The table of our surface grinder is driven by a hydraulic cylinder, and this is its barrel. We need 200 a year.

The piston is 40 in diameter and 60 long, with a rod on each side. It moves 815 in all, at up to 25 m/min, and comes right up to the end blocks. Each block enters the barrel with a spigot of 40, 15 long, with an O-ring half way along. The blocks are fixed to the saddle and take the thrust. Before they go in, O-rings and piston seals stand up to 0.5 proud of the bore all round.

Working pressure is 30 bar. In the end cushions it can reach 90 bar.

The barrel lies in a trough. From its axis it is 43 down to the floor, 58 to each side wall and 50 up to the table, and a hose of 16 must pass on either side. Coolant gets in there.

Stroke, piston and two spigots fix the length: 815 + 60 + 2 x 15 = 905.

Drawn S355 tube, 50 outside and 40 inside, comes close to the finished shape. It is sawn to length and honed, because the piston seals run in the bore at every stroke. The outside is painted against coolant.

At the 90 bar of a cushion the wall of 5 carries 9 x 40/(2 x 5) = 36 MPa, about a tenth of the steel's yield strength. The end blocks hold the thrust, so no flange or thread is needed on the tube.

Each mouth is chamfered by 1.5, three times what the seals stand proud. A square edge would cut them as they go in. The chamfer leaves a flat ring 3.5 wide to butt against each block, and ends well before the O-ring, which seals 7.5 inside.

At 50 outside, 33 remains to each trough wall, enough for the hose of 16.

CAD program (CadQuery, mm):

```python
"""Cylinder tube."""

import cadquery as cq

TABLE_TRAVEL = 765
CUSHION_L = 25  # beyond each end of the table's travel
TABLE_STROKE = TABLE_TRAVEL + 2 * CUSHION_L
BORE_D = 40
TUBE_D = 50
PISTON_L = 60
SPIGOT_L = 15
TUBE_LEAD_IN = 1.5  # for the seals
TUBE_HALF = (TABLE_STROKE + PISTON_L) / 2 + SPIGOT_L

tube = (
    cq.Workplane("XY", origin=(0, 0, -TUBE_HALF))
    .circle(TUBE_D / 2)
    .circle(BORE_D / 2)
    .extrude(2 * TUBE_HALF)
    .edges(cq.selectors.RadiusNthSelector(0))
    .chamfer(TUBE_LEAD_IN)
)

result = tube
```
